Background: the screws that hold a robot's forearm are tightened through a round opening at the root of its wrist fork. A lid closes it and shows between the prongs.

Requirements, from the lid's seat:

- Opening Ø48 mm, in a round recess of Ø69 mm, 2 mm deep.
- Four M3 threads on a 58 mm circle, at 45° to the fork.
- The prongs stand 85 mm apart.
- The wrist turns ahead of it, so the lid may stand at most 20 mm high.
- A raised ridge across the fork, about 15 mm high, belongs to the arm's outer form and must not be a heavy lump.
- Matches the painted castings; no load; dry rooms; 400 a year.

A flat lid could be cut from sheet, but the ridge makes this a solid shape. At 400 a year I print it in PA12 powder, which needs no mould, and paint it to match.

The base is a disc of Ø67 × 3 mm, with 1 mm of play in its recess. The ridge is 70 × 32 mm at its foot and rises to 16.5 mm above the seat, 3.5 mm under the limit. It is a little longer than the disc, so it starts 2.5 mm up, 0.5 mm above the top of the recess, and passes over the edge.

It is hollow from below, with 2.5 mm left in the crown and the long sides. All its flanks lean by 12°, and the top edge is rounded to 4 mm. The screws lie 20.5 mm from the centre line, so their heads clear the ridge by more than 1 mm.

The part in CadQuery (millimetres):

```python
"""Forearm lid. A printed lid with a hollow ridge across the fork."""

import cadquery as cq

M3_CLEAR = 3.4
RIDGE_L, RIDGE_W, RIDGE_H = 70, 32, 14  # across the lid at the root of the fork
LID_D = 67
LID_T = 3
LID_PCD = 58


def round_lid(d, pcd, thickness):
    return (
        cq.Workplane("XY")
        .circle(d / 2)
        .polarArray(pcd / 2, 45, 360, 4)
        .circle(M3_CLEAR / 2)
        .extrude(thickness)
    )


def rounded_rect(length, width, radius):
    return cq.Sketch().rect(length, width).vertices().fillet(radius)


ridge = (
    cq.Workplane("XY", origin=(0, 0, LID_T - 0.5))
    .placeSketch(rounded_rect(RIDGE_L, RIDGE_W, 8))
    .extrude(RIDGE_H, taper=12)
    .faces(">Z")
    .edges()
    .fillet(4)
)
hollow = (
    cq.Workplane("XY")
    .placeSketch(rounded_rect(RIDGE_L - 10, RIDGE_W - 4, 8))
    .extrude(RIDGE_H, taper=12)
)
lid = ridge.union(round_lid(LID_D, LID_PCD, LID_T)).cut(hollow)

result = lid
```
